- Holds the motor and the front shaft bearing of a robot joint. It slides into the joint's housing from behind.
- Datum: the housing's shoulder, z = 0; depths run backwards.
- Housing: bore 81, six M3 threads on a 75 circle in the shoulder. Long screws come from an end plate behind, through this part.
- The gear's fixed ring, 70 outside and 50.9 inside, lies flush with the shoulder. Twelve screw heads, 5.5 across and 3 high, stand out of it on a 62 circle, the nearest 15° to either side of each M3 thread. Inside the ring turns the gear's cup, its end flush too.
- An O-ring, 52 inside and 1 thick, seals the fixed ring's face against grease.
- Shaft: seal 23 x 3, then ball bearing 26 x 5.
- Stator: 60 outside and 10 long, from z = 14.3. Its windings, 56.4 across, stand out 4.5 at each end.
- The end plate's 60 mm spigot enters 1.5; its rim lies at z = 31.3.
- The gear centres the shaft before the screws are tightened.
- Torque: 1.2 N m from the brake. 90 a year.

With only 1.2 N m to hold, this part is about alignment and weight. I turn it from 6061-T6, with the seats for seal, bearing and stator on one axis, and then mill the outside away.

What remains is a front flange 6.5 thick and a sleeve with a 2.5 mm wall round the stator. Six ribs, each 7 wide, run back along it and carry the long M3 screws in 3.4 holes. The pockets between them have 5.5 corner radii for the cutter.

The outside is 80.92 in a bore of 81. That play lets the gear pull the shaft central before the screws are tightened.

Twelve pockets of 6 mm, 3.5 deep, take the screw heads. Inside them a recess 54.2 across and 0.8 deep squeezes the 1 mm O-ring. The stator's bore is 60.05 for bonding, with a 58 mm space in front for the windings.

CAD program (CadQuery, mm):

```python
"""Medium motor case. The housing's shoulder, the brief's z = 0, lies at z = -41.8 here (z_case), and backwards is -z."""

import cadquery as cq

BOND, RETAIN = 0.05, 0.02  # gap of a bonded seat, and of a ball bearing's
CASE_PLAY = 0.08  # a motor case is centred by its wave generator before its screws are tightened
CLEAR = {2: 2.4, 2.5: 2.9, 3: 3.4, 4: 4.5, 5: 5.5, 6: 6.6}
HEAD = {2: (3.8, 2), 2.5: (4.5, 2.5), 3: (5.5, 3), 4: (7, 4), 5: (8.5, 5), 6: (10, 6)}  # ISO 4762: across, high
CBORE = {3: 6, 4: 8}
JOURNAL = 17
BALL_OD, BALL_B = 26, 5  # bearing 6803
SHAFT_SEAL = (JOURNAL, 23, 3)
ORING_CORD, ORING_ROOM = 1, 0.8
DISC_T = 3
END_PLATE_T = 5.5
END_PLATE_PILOT = 1.5
CASE_BOLTS = 6
SPLINE_BOLTS = 12
SPLINE_START = 180 / SPLINE_BOLTS

# J3 to J5, strain wave size 20
bearing_b, cup_l, oring = 10, 21.3, 52
spline_w, spline_pcd, spline_m = 7.5, 62, 3
motor_d, stack, motor_l, rim = 60, 10, 19, 1.8
case_d, case_pcd = 81, 75

# z = 0 is the output bearing's front face, and the motor lies below it.
overhang = (motor_l - stack) / 2
z_boss = -bearing_b - DISC_T
z_seat = z_boss - cup_l
z_case = z_seat - spline_w
z_seal = z_case - ORING_ROOM
z_ball = z_seal - SHAFT_SEAL[2]
z_wall = z_ball - BALL_B
z_stack = z_wall - 1 - overhang
z_plate = z_stack - stack - overhang - 1
z_brake = z_plate - END_PLATE_T

CASE_WALL, CASE_RIB, CASE_FRONT, POCKET_R = 2.5, 7, 6.5, 5.5  # a motor case is a thin sleeve with six ribs


def outline(*corners):
    """Half section as (radius, z), from corners (diameter, z) or (diameter, z, chamfer)."""
    points, out = [cq.Vector(c[0] / 2, c[1]) for c in corners], []
    for k, corner in enumerate(corners):
        here = points[k]
        ends = [here + (points[j % len(points)] - here).normalized() * corner[2] for j in (k - 1, k + 1)] if len(corner) > 2 else [here]
        out += [(round(p.x, 4), round(p.y, 4)) for p in ends]
    return out


oring_seat = oring + 2.2 * ORING_CORD
end, coil_room = z_plate - END_PLATE_PILOT, motor_d - 2 * rim + 1.6
motor_case_profile = outline(
    (motor_d + BOND, end, 0.3), (case_d - CASE_PLAY, end, 0.3), (case_d - CASE_PLAY, z_case, 0.3), (oring_seat, z_case), (oring_seat, z_seal),
    (SHAFT_SEAL[1], z_seal), (SHAFT_SEAL[1], z_ball), (BALL_OD + RETAIN, z_ball), (BALL_OD + RETAIN, z_wall, 0.3),
    (coil_room, z_wall), (coil_room, z_stack), (motor_d + BOND, z_stack))

part = cq.Workplane("XZ").polyline(motor_case_profile).close().revolve(360, (0, 0, 0), (0, 1, 0))

inner = motor_d / 2 + CASE_WALL
flutes = (
    cq.Sketch()
    .circle(case_d / 2 + 12)
    .circle(inner, mode="s")
    .parray(case_d / 2, 0, 360, CASE_BOLTS)
    .rect(30, CASE_RIB, mode="s")
    .reset()
    .vertices(cq.selectors.BoxSelector((-inner - 1, -inner - 1, -1), (inner + 1, inner + 1, 1)))  # the pockets' inner corners
    .fillet(POCKET_R)
    .reset()
)
part = part.cut(
    cq.Workplane("XY", origin=(0, 0, z_case - CASE_FRONT))
    .placeSketch(flutes)
    .extrude(z_brake - z_case)
)

front = cq.Workplane("XY", origin=(0, 0, z_case))
part = part.cut(
    front.polarArray(case_pcd / 2, 0, 360, CASE_BOLTS)
    .circle(CLEAR[3] / 2)
    .extrude(z_brake - z_case)
)
part = part.cut(  # room for the circular spline's screw heads
    front.polarArray(spline_pcd / 2, SPLINE_START, 360, SPLINE_BOLTS)
    .circle(CBORE[spline_m] / 2)
    .extrude(-(HEAD[spline_m][1] + 0.5))
)

result = part
```
